Once the coil is in place, a transformer's three-legged core has to be closed by a yoke. The legs end in one plane: a 32 mm leg on the centre line and a 16 mm leg at each side with its outer face at x ±48 mm, all 60 mm deep and built of 0.5 mm sheets. The centre leg carries 1.40 T at 50 Hz, and half its flux turns to each side. At x ±48 mm each outer leg's top edge ends in half a weld bead, sunk in a groove 0.6 mm deep, and an earth blade with a sole 8 x 9 mm stands on the yoke's top near one corner; 30,000 are needed a year.

Half of the centre leg's flux passes each way, so the yoke needs half its width: 16 mm high at the same 60 mm depth keeps the iron at 1.40 T. Its length of 96 mm ends flush with the outer legs.

I use the same 0.5 mm M400-50A sheet, stamped and interlocked in the die. The sheets stand in line with those of the legs, so flux crosses the joint without leaving its sheet.

The lower edge at each end is shaped as half a bead in a groove 0.6 mm deep. It meets the matching half on the leg, and the torch fuses both without filler or a proud seam. The seams lie on the outer edges, where they short little flux. The plain top takes the earth blade's sole. Two 5.5 mm holes run through the ends at x ±40 mm.

The part in FreeCAD (millimetres):

```python
"""I stack."""

import math

import FreeCAD as App
import Part
from FreeCAD import Vector

CORE_W, STACK = 96, 60
YOKE = CORE_W / 6
CORE_HOLE, CORE_HOLE_SPAN = 5.5, 80
SEAM_W, SEAM_DEPTH = 2.6, 0.6


def point(x, z):
    """A point of the profile, on the front end of the stack."""
    return Vector(x, -STACK / 2, z)


# Sunk beads, which the torch fuses without filler
bead_r = SEAM_W**2 / (8 * SEAM_DEPTH) + SEAM_DEPTH / 2
bead_x = CORE_W / 2 - bead_r
half_angle = math.asin(SEAM_W / 2 / bead_r) / 2
mid_x = bead_x + bead_r * math.cos(half_angle)
mid_z = bead_r * math.sin(half_angle)

right_foot = point(CORE_W / 2, 0)
right_root = point(CORE_W / 2 - SEAM_DEPTH, SEAM_W / 2)
left_foot = point(-CORE_W / 2, 0)
left_root = point(-CORE_W / 2 + SEAM_DEPTH, SEAM_W / 2)

outline = Part.makePolygon([
    right_root,
    point(CORE_W / 2, SEAM_W / 2),
    point(CORE_W / 2, YOKE),
    point(-CORE_W / 2, YOKE),
    point(-CORE_W / 2, SEAM_W / 2),
    left_root,
])
profile = Part.Wire(
    [Part.Arc(right_foot, point(mid_x, mid_z), right_root).toShape()]
    + outline.Edges
    + [
        Part.Arc(left_root, point(-mid_x, mid_z), left_foot).toShape(),
        Part.LineSegment(left_foot, right_foot).toShape(),
    ]
)
stack = Part.Face(profile).extrude(Vector(0, STACK, 0))

holes = [
    Part.makeCylinder(CORE_HOLE / 2, STACK, point(x, YOKE / 2), Vector(0, 1, 0))
    for x in (-CORE_HOLE_SPAN / 2, CORE_HOLE_SPAN / 2)
]

result = stack.cut(holes)
Part.show(result)
```
